- Purpose: turn a servo's position sensor with its output gear, with no lost motion between -20 and 60 °C.
- Depths in mm, downward from the floor of a pocket inside the gear, on the common axis.
- Pocket: a slot shape 3.6 wide and 4.4 long, lobed to one side, 1 deep. Below it the gear is hollow, 5.6 in diameter.
- Sensor shaft: 2 in diameter with one flat leaving 1.5; its tip lies at 1.0 and the flat runs down to 3.0. At neutral the flat faces the lobe's side.
- A fixed post ends at 3.05.
- The part goes into the gear first. The gear is then lowered over the shaft, out of sight.
- Only the sensor's friction loads it; travel is 95° each way.
- 20,000 a year.

Any slack here becomes an error in the angle, so both ends grip. That asks for a springy, slippery plastic, and at this volume a moulding: acetal.

The upper end is a key 1 mm high in the pocket's lobed shape, made 0.08 mm larger so that it presses in and stays tight through the temperature range. It must go in one way only, to fix the sensor's neutral, and the lobe alone doesn't see to that: a slot shape also fits turned by 180°. The sleeve then still clears the hollow by 0.2 mm, but its hole lies 0.8 mm off the axis and can't take the shaft. So the sleeve has a nib just under the key, on the side away from the lobe, 0.6 mm proud, 1 mm wide and 0.5 mm high. The right way round its corners clear the hollow by 0.35 mm; the wrong way round it fouls by 0.4 mm and keeps the key out of the pocket.

Below the key a 3.6 mm sleeve runs down to 2.75 mm, stopping 0.3 mm short of the post. Its D-shaped hole is 1.45 mm across the flat against the shaft's 1.5 mm, and overlaps 1.75 mm of the flat's length. The 0.8 mm wall can spring that far, and the hollow round it leaves it free to do so. A 0.3 mm chamfer at the mouth finds the shaft blind.

The model, in OpenSCAD:

```openscad
// Potentiometer coupler. An acetal sleeve that springs onto the flat of the
// potentiometer's shaft; its origin lies in the end that is pressed into the output gear.

$fn = 96;
eps = 0.01;

DRAFT = 0.6;
LEAD_IN = 0.3;
RECESS_TOP = 4;
KEY_TOP = 5;
// the lobe lengthens the key to one side; alone it doesn't stop the key going in turned by 180 degrees
COUPLER_D = 3.6;
COUPLER_LOBE = 0.8;
COUPLER_LENGTH = 2.75;
// its interference in the key pocket and on the potentiometer's flat
KEY_GRIP = 0.08;
FLAT_GRIP = 0.05;
NIB = [0.6, 1, 0.5];  // how far it stands out from the sleeve, width, height; turned by 180 degrees it fouls the gear's hollow and keeps the key out
POT_SHAFT = 2;
POT_FLAT = 1.5;

KEY_HEIGHT = KEY_TOP - RECESS_TOP;
KEY_CHAMFER = 0.2;

// A drafted boss or hole: d across at z0, narrowing toward z1.
module taper_pin(x, y, z0, z1, d, draft = DRAFT) {
    height = abs(z1 - z0);
    narrow = d / 2 - height * tan(draft);
    translate([x, y, min(z0, z1)])
        cylinder(h = height,
                 r1 = z1 > z0 ? d / 2 : narrow,
                 r2 = z1 > z0 ? narrow : d / 2);
}

// The section of a shaft with one flat, which looks toward -x.
module flatted(d, across) {
    intersection() {
        circle(d = d);
        translate([d / 2 - across, -d]) square(2 * d);
    }
}

// The outline by which the output gear drives the coupler.
module coupler_key(grip = 0) {
    hull()
        for (x = [-COUPLER_LOBE, 0])
            translate([x, 0]) circle(d = COUPLER_D + grip);
}

// The chamfer around the mouth of a flatted bore, which opens downward at z = 0.
module flatted_lead_in(d, across, size) {
    flat_x = d / 2 - across;
    intersection() {
        translate([0, 0, -eps])
            cylinder(h = size + 2 * eps, r1 = d / 2 + size + eps, r2 = d / 2 - eps);
        rotate([90, 0, 0])
            linear_extrude(height = 4 * d, center = true)
                polygon([
                    [flat_x - size - eps, -2 * eps + eps],
                    [2 * d, -eps],
                    [2 * d, size + eps],
                    [flat_x + eps, size + eps]
                ]);
    }
}

difference() {
    union() {
        translate([0, 0, -KEY_HEIGHT])
            hull() {
                linear_extrude(height = KEY_HEIGHT - KEY_CHAMFER)
                    coupler_key(KEY_GRIP);
                linear_extrude(height = KEY_HEIGHT)
                    coupler_key(KEY_GRIP - 2 * KEY_CHAMFER);
            }
        taper_pin(0, 0, -KEY_HEIGHT, -COUPLER_LENGTH, COUPLER_D);
        // Nib under the key, on the side away from the lobe
        translate([0, -NIB[1] / 2, -KEY_HEIGHT - NIB[2]])
            cube([COUPLER_D / 2 + NIB[0], NIB[1], NIB[2]]);
    }
    translate([0, 0, -COUPLER_LENGTH - eps])
        linear_extrude(height = COUPLER_LENGTH + 2 * eps)
            flatted(POT_SHAFT, POT_FLAT - FLAT_GRIP);
    translate([0, 0, -COUPLER_LENGTH])
        flatted_lead_in(POT_SHAFT, POT_FLAT - FLAT_GRIP, LEAD_IN);
}
```
